- Pushes a gripper finger shut, from its driven elbow pin (5 mm) to its heel pin (4 mm), 80 mm apart.
- Measured from the finger's middle plane, the neighbours leave 7.5 to 18.2 mm free at the elbow and 7.5 to 14.6 mm at the heel.
- Both pins turn in this part on bought dry bushes, 6 mm outside, with a 0.5 mm flange on the outward face. Sleeves: 9.5 mm at the elbow, 5 mm at the heel.
- Between the pins, the ears of a folding knuckle can come alongside, from 12.6 mm outward. Its tongue, which reaches out to 12 mm, ends the fold by coming to rest on this link's edge on the gripping side, 5 mm from the line through the pins.
- Load: 460 N of compression at worst. It swings from 27° outward to 22° inward of upright.
- Each finger has a front and a rear one: 1,600 a year. Indoors, oily parts.

This link needs length along its pins at the ends, but must keep inward between them. A 3.5 mm bar lies from 7.6 to 11.1 mm, 1.5 mm clear of the knuckle's ears. Bosses of 6.5 mm at the elbow and 2.9 mm at the heel bring the ends to 10 and 6.4 mm, so each bush is held over its whole sleeve and its flange has 0.1 mm of side play.

The bar is 10 mm wide, which leaves 2 mm of metal round the 6 mm bush seats and puts the edge where the knuckle has to stop. A wider bar would cut the fold short.

As a pinned strut it buckles at about 3.9 kN, far above 460 N. Bending counts for more: with the load on the outer edge of the elbow boss, 8.25 mm from the bar's mid-plane, the stress is about 200 MPa. 7075 has more than twice that in hand, 6061 only 1.35 times. It is milled from flat bar.

The part in build123d (millimetres):

```python
"""Outer link. Origin: the elbow pin's axis at the inner face, 7.6 mm from the finger's middle plane. X runs to the heel, Z outward."""

from build123d import *

UP = (Align.CENTER, Align.CENTER, Align.MIN)
OUTER_L = 80
LEAD_IN = 0.3
LOOSE = 0.1
PIN_D, CRANK_PIN_D = 4, 5
PIN_FLOAT = 0.1
PIN_HEAD_D, PIN_HEAD_T = {PIN_D: 7, CRANK_PIN_D: 8}, 1
PIN_FLATS = {PIN_D: 6, CRANK_PIN_D: 7}  # they key the head in its link; the end screw's head is as wide
HEAD_SINK = PIN_HEAD_T + PIN_FLOAT
BUSH_OD = 6
BUSH_FLANGE_T = 0.5
SIDE_PLAY = 0.1
LAYER_GAP = BUSH_FLANGE_T + SIDE_PLAY
OUTER_W = 10
OUTER_T = 3.5
LEG_T = 3
CORE_Y = 7
HEAD_Y = 14


def layer(inside, thickness):
    return inside + LAYER_GAP, inside + LAYER_GAP + thickness


OUTER_Y = layer(CORE_Y, OUTER_T)
LEG_Y = layer(HEAD_Y, LEG_T)
FORK_R = 1.7


def turned(*profile):
    """A solid of revolution about Z from (radius, z) corners."""
    with BuildPart(mode=Mode.PRIVATE) as solid:
        with BuildSketch(Plane.XZ):
            Polygon(*profile, align=None)
        revolve(axis=Axis.Z)
    return solid.part


def reamed(d, low, high):
    """A through hole along Z with a lead-in at both mouths."""
    r = d / 2
    return turned((0, low), (r + LEAD_IN, low), (r, low + LEAD_IN), (r, high - LEAD_IN), (r + LEAD_IN, high), (0, high))


def head_seat_outline(d):
    """The recess that keys a pin's head, with its flats along X."""
    with BuildSketch(mode=Mode.PRIVATE) as outline:
        Circle(PIN_HEAD_D[d] / 2 + LOOSE)
        Rectangle(2 * PIN_HEAD_D[d], PIN_FLATS[d] + 2 * LOOSE, mode=Mode.INTERSECT)
        fillet([v for v in outline.vertices() if abs(v.Y) > 1], FORK_R)
    return outline.sketch


def pin_seat(d, low, high):
    """A reamed hole along Z, under a recess in which the pin's head or its end screw lies flush."""
    with BuildPart(mode=Mode.PRIVATE) as seat:
        with BuildSketch(Plane.XY.offset(high)):
            add(head_seat_outline(d))
        extrude(amount=-HEAD_SINK)
        add(reamed(d, low, high - HEAD_SINK))
    return seat.part


OUTER_BOSSES = (LEG_Y[1] - OUTER_Y[1], HEAD_Y - OUTER_Y[1])
length = OUTER_L
width = OUTER_W
thickness = OUTER_T
bosses = OUTER_BOSSES
pin_d = None

with BuildPart() as link:
    with BuildSketch():
        SlotCenterPoint((length / 2, 0), (length, 0), width)
    extrude(amount=thickness)
    for x, boss in zip((0, length), bosses):
        with Locations((x, 0)):
            Cylinder(width / 2, thickness + boss, align=UP)
            if pin_d:
                add(pin_seat(pin_d, -thickness - boss, 0), rotation=(180, 0, 0), mode=Mode.SUBTRACT)
            else:
                add(reamed(BUSH_OD, 0, thickness + boss), mode=Mode.SUBTRACT)

result = link.part
```
